Each arm of a haptic device's cross is a tube of 16 mm outside and 14 mm bore, and this part ends it and carries the wrist. Take the point on the arm's axis level with the wrist as datum: the tube ends 14 mm before it, and the wrist's centre lies 23 mm behind it. The tube's back has a 3.1 mm hole for a 3 mm dowel, 22 mm before the datum. The wrist's fork has a back face 8 mm wide, 2.5 mm behind the datum, that runs along the arm from 6.5 mm before the datum to 6.1 mm beyond it, with an M4 thread level with the datum, and must not turn on its screw. The wrist pulls with up to 85 N in any direction, and the fork must be square to the arm; 20 a year.

Most of this part is round, so it is turned from 6061 bar, and two flats and the holes follow on the mill. A 13.8 mm spigot, 16 mm long, enters the tube and leaves 0.1 mm all round for epoxy. A 2 mm collar of the tube's diameter stops it at the right depth.

The outer end is 13 mm across with a domed tip, flattened to a 5 mm tongue. The back flat begins 6.5 mm before the datum and leaves a shoulder there. The fork's side rests on it, so one M4 screw through a 4.5 mm hole holds it without turning.

The worst pull runs along the arm, 23 mm off its axis. Through the screw hole the tongue sees 85 × 23 / 33 = 59 MPa. A 2.98 mm hole in the spigot takes a pressed 3 mm dowel through the tube's back, which keeps the flat facing straight back while the epoxy sets.

CAD program (CadQuery, mm):

```python
"""Cross tip. Z out along the arm, Y to the back; the fork sits on the back flat, against its shoulder."""

import cadquery as cq

LEAD_IN = 0.3
CLEAR = {3: 3.4, 4: 4.5, 6: 6.6}
DOWEL_SEAT = 2.98
BOND = 0.02  # play for retaining compound: a press fit would pinch the small bearings
JOINT_BEARING = (3, 8, 4, 9.5, 0.9, 4.6, 6.8)  # F693ZZ, in the wrist's fork
JOINT_SEAT = JOINT_BEARING[1] + BOND
TUBE_D = 16
SPIGOT_D = 13.8  # leaves a bond line of 0.1 for epoxy
WRIST_FORK = (11, 13, 2.8, 12.5, 20.5, 8, JOINT_SEAT)
ARM_SPIGOT = 16
ARM_PIN_AT = 8
TIP_LENGTH, TIP_THICKNESS, TIP_FLAT, TIP_EYE = 14, 5, 12, 13
UP = (True, True, False)

tip = (
    cq.Workplane("XZ")
    .moveTo(0, -TIP_LENGTH - ARM_SPIGOT)
    .lineTo(SPIGOT_D / 2 - 2 * LEAD_IN, -TIP_LENGTH - ARM_SPIGOT)
    .lineTo(SPIGOT_D / 2, -TIP_LENGTH - ARM_SPIGOT + 2 * LEAD_IN)
    .lineTo(SPIGOT_D / 2, -TIP_LENGTH)
    .lineTo(TUBE_D / 2, -TIP_LENGTH)
    .lineTo(TUBE_D / 2, -TIP_FLAT)
    .lineTo(TIP_EYE / 2, -TIP_FLAT)
    .lineTo(TIP_EYE / 2, 0)
    .tangentArcPoint((0, TIP_EYE / 2), relative=False)
    .close()
    .revolve(360, (0, 0, 0), (0, 1, 0))
)

flat = cq.Workplane("XY").box(2 * TUBE_D, TUBE_D, 2 * TUBE_D, centered=UP)
tip = tip.cut(flat.translate((0, (TIP_THICKNESS + TUBE_D) / 2, -WRIST_FORK[1] / 2)))
tip = tip.cut(flat.translate((0, -(TIP_THICKNESS + TUBE_D) / 2, -TIP_FLAT)))

tip = tip.cut(cq.Workplane("XZ").circle(CLEAR[4] / 2).extrude(TUBE_D, both=True))
tip = tip.cut(
    cq.Workplane("XZ")
    .center(0, -TIP_LENGTH - ARM_PIN_AT)
    .circle(DOWEL_SEAT / 2)
    .extrude(TUBE_D, both=True)
)

result = tip
```
